Carries torque from a small servo motor deep in a robot's forearm to a mitre gear in the wrist. Distances run back from the gear's apex, in mm.

- Gear: bore 8 with a 2 mm keyway, from 9.5 to 23. A shim and a spacer fill the room to 29. The gear's M4 set screw, at 19, presses on the key and keeps the gear from sliding along the shaft.
- Ball bearing 8 × 16 × 5, from 29 to 34: the only bearing, and it locates the shaft.
- Lip seal for a 10 mm shaft, from 36 to 40.
- An 18 mm hole in a plate, from 206 to 214.
- Coupling hub, bore 8, clamps from 298 to 305 and supports that end. The motor's shaft ends at 311.
- The shaft goes in from the motor's end, through the seal and bearing already in place.
- Up to 6,000 rpm and 1 N m peak, both ways. Grease at the gear, dry behind the seal.
- 300 a year.

Because its front goes in through seal and bearing from behind, that end may only grow toward the motor: 8 mm for gear and bearing, 10 mm under the seal, 12 mm for the long run. The step at 34 mm is the shoulder that seats on the bearing. Behind 294 mm it drops to 8 mm again for the coupling.

The 12 mm run keeps it stiff. Over 248 mm, 1 N m twists it by 0.09°, where 8 mm would give 0.44°. Its first whirling speed, over 270 mm between supports, is about 20,000 rpm.

It is turned from C45 bar, 295.5 mm long. The seal's track, from 34 to 46 mm, is hardened and ground so that the lip doesn't groove it.

A 2 × 10 mm key seat, 1.2 mm deep, drives the gear: 250 N on 0.8 × 8 mm of key side is 39 MPa. The motor end stays plain for the clamp hub, so the gear can be set to any angle.

The model, in FreeCAD:

```python
"""Flange drive shaft."""

import FreeCAD as App
import Part
from FreeCAD import Vector

GROUND = 0.01
LEAD = 0.5  # lead-in chamfer
FOREARM_LENGTH = 560
MOTOR_SHAFT_LENGTH = 25
WAVE_LENGTH = 46
MITRE_NOSE = 9.5
MITRE_KEY = 16.5
SHAFT = 8
FEATHER = 2
FEATHER_LENGTH = 10
FEATHER_SEAT = 1.2
SHAFT_SEAL = (10, 16, 4)
BOX4_REAR = 50
CONE_END = 346
PLATE_BOSS = 10

# Positions along the forearm
J4_SEAT = BOX4_REAR + PLATE_BOSS
TUBE_START = J4_SEAT + WAVE_LENGTH
RING_T = 8
RING_PILOT_LENGTH = 3
TUBE_END = CONE_END + 1 + RING_T - TUBE_START
ROOT_X = TUBE_START + TUBE_END - FOREARM_LENGTH
BULKHEAD_FACE = -34
RETAINER_T = 6
MOUNT_T = 8
MOUNT_RECESS = 2
ROOT = ROOT_X - RING_PILOT_LENGTH
MOUNT_BACK = ROOT - (MOUNT_T - MOUNT_RECESS)
CARRIER_LENGTH = 122
CARRIER_BACK = MOUNT_BACK - CARRIER_LENGTH
COUPLING_LENGTH = 20
COUPLING_HUB = 7
SHAFT_GAP = COUPLING_LENGTH - 2 * COUPLING_HUB  # between the shafts' ends, for the spider
SHAFT_BAR = 12

# A wrist shaft, along z from the apex of its mitre gear: its front shoulder,
# the end of the seal's hard track, its rear shoulder and its end.
front = -BULKHEAD_FACE
track_end = front + 2 * RETAINER_T
end = -CARRIER_BACK - MOTOR_SHAFT_LENGTH - SHAFT_GAP
rear = end - COUPLING_HUB - 4


def key_seat(z):
    floor = SHAFT / 2 - FEATHER_SEAT
    w = FEATHER / 2
    low, high = z - FEATHER_LENGTH / 2, z + FEATHER_LENGTH / 2
    a, b = Vector(floor, -w, low + w), Vector(floor, w, low + w)
    c, d = Vector(floor, w, high - w), Vector(floor, -w, high - w)
    wire = Part.Wire([
        Part.Arc(a, Vector(floor, 0, low), b).toShape(),
        Part.LineSegment(b, c).toShape(),
        Part.Arc(c, Vector(floor, 0, high), d).toShape(),
        Part.LineSegment(d, a).toShape(),
    ])
    return Part.Face(wire).extrude(Vector(FEATHER, 0, 0))


r, track = (SHAFT - GROUND) / 2, SHAFT_SEAL[0] / 2
profile = [
    (0, MITRE_NOSE),
    (r - LEAD, MITRE_NOSE),
    (r, MITRE_NOSE + LEAD),
    (r, front),
    (track - 0.3, front),
    (track, front + 0.3),
    (track, track_end),
    (SHAFT_BAR / 2, track_end),
    (SHAFT_BAR / 2, rear),
    (r, rear),
    (r, end - LEAD),
    (r - LEAD, end),
    (0, end),
]
points = [Vector(x, 0, z) for x, z in profile]
face = Part.Face(Part.makePolygon(points + points[:1]))
part = face.revolve(Vector(0, 0, 0), Vector(0, 0, 1), 360)
part = part.cut(key_seat(MITRE_KEY))

result = part
Part.show(result)
```
